- Spaces the balls of one row in a hand-driven XY stage. Cage and balls go into the stage as one unit, so no ball may drop out.
- Balls: 4 mm, free to roll in 90° tracks between a way and a rail, each 184 mm long.
- The faces of way and rail are 2 mm apart. The room between them is 6.5 mm high, with the ball centres 3.25 mm above its floor.
- The slide travels 76.2 mm either way from the middle; the cage goes half as far.
- Plates on the rail close the ends of its track and push back a cage that has crept. The way's track is open at its ends. The end balls must still be in the track then.
- The balls carry the stage; the cage feels only their drag and the push of those plates.
- Greased, 15 to 30 °C.
- 240 a year.

The cage has to hold its balls by itself, yet fit a 2 mm gap. It is a 1 mm brass strip, laser cut, with sixteen 4.1 mm pockets drilled at 6 mm pitch. The balls are put in, and a punch then raises two lugs per pocket on each face. They close the opening to 3.7 mm, so a 4 mm ball cannot fall out but still turns. C260 is ductile enough for this staking.

The lugs stand 0.4 mm high: 1.8 mm in all, which leaves 0.1 mm on each side. They lie on the diagonal because lug and punch mark reach 3.25 mm from the pocket's centre, and the strip's edge and the midpoint to the next pocket are both only 3 mm away.

The cage is 97 mm long. At full travel its end is 48.5 + 38.1 = 86.6 mm from the track's middle, 5.4 mm short of the end plate. One more ball at each end would make it hit. If it has crept to the plate, its last ball is still 3.5 mm inside the rail's track. The way has no plates: once the cage has crept 8.9 mm, its last ball can leave the way's track at full travel. So the slide must be run to both ends now and then, which brings the cage back to within 5.4 mm of its place.

CAD program (build123d, mm):

```python
"""Ball cage. Once staked it keeps its balls, which turn freely between two lugs on each face.

Drawn lying flat: in the stage y points up and z runs across the gap. The origin is on one face of the strip, level with the ball centres.
"""

from build123d import *

UP = (0, 0, 1)
RIGHT = (1, 0, 0)
BACK = (0, 1, 0)


def both(half):
    return -half, half


BALLS = range(-45, 46, 6)
CAGE = (97, 6, 1)
CAGE_POCKET, CAGE_LUG, CAGE_MOUTH = 4.1, (1, 0.6, 0.4), 3.7
CUT = Mode.SUBTRACT
ACROSS = {"X": Plane.YZ, "Y": Plane.XZ, "Z": Plane.XY}
ALONG = {"X": Vector(RIGHT), "Y": Vector(BACK), "Z": Vector(UP)}
STANDING = (Align.CENTER, Align.CENTER, Align.MIN)


def sketch_plane(axis, at):
    """Square to the axis; sketched in y, z (X), x, z (Y) or x, y (Z)."""
    return Plane(ALONG[axis] * at, ACROSS[axis].x_dir, ACROSS[axis].z_dir)


def block(x, y, z, mode=Mode.ADD):
    with Locations((min(x), min(y), min(z))):
        Box(*(abs(b - a) for a, b in (x, y, z)), align=Align.MIN, mode=mode)


def profile(axis, span, corners, mode=Mode.ADD):
    """An outline extruded over a span; a third number rounds that corner."""
    with BuildSketch(sketch_plane(axis, min(span))) as outline:
        Polygon(*[c[:2] for c in corners], align=None)
        for u, v, radius in (c for c in corners if len(c) == 3):
            fillet(outline.vertices().sort_by_distance((u, v, 0))[0], radius)
    extrude(outline.sketch, abs(span[1] - span[0]), dir=ALONG[axis], mode=mode)


def rounded(axis, span, u, v, radius, mode=Mode.ADD):
    profile(axis, span, [(u[0], v[0], radius), (u[1], v[0], radius), (u[1], v[1], radius), (u[0], v[1], radius)], mode)


def aim(point, way, across=None):
    """A place whose z points that way."""
    return Plane(point, x_dir=across, z_dir=way).location


def drilled(points, way, *steps):
    """Holes that enter at the points and run that way, in (diameter, depth) steps."""
    with Locations(*[aim(p, way) for p in points]):
        for d, depth in steps:
            Cylinder(d / 2, depth, align=STANDING, mode=CUT)


staked = True

(length, width, thick), (wide, wall, high), r = CAGE, CAGE_LUG, CAGE_POCKET / 2
with BuildPart() as lug:
    profile("Y", both(wide / 2), [(r, 0), (r + wall, 0), (CAGE_MOUTH / 2 + wall, high), (CAGE_MOUTH / 2, high)])
with BuildPart() as dent:
    block((r + wall, r + 2 * wall), both(wide / 2), (-high, 0))
with BuildPart() as cage:
    rounded("Z", (0, thick), both(length / 2), both(width / 2), 1)
    drilled([(x, 0, 0) for x in BALLS], UP, (CAGE_POCKET, thick))
    if staked:
        with Locations(*[Pos(x, 0, z) * Rot(flip, 0, turn) for x in BALLS for z, flip in ((thick, 0), (0, 180)) for turn in (45, 225)]):
            add(lug.part)
            add(dent.part, mode=CUT)

result = cage.part
```
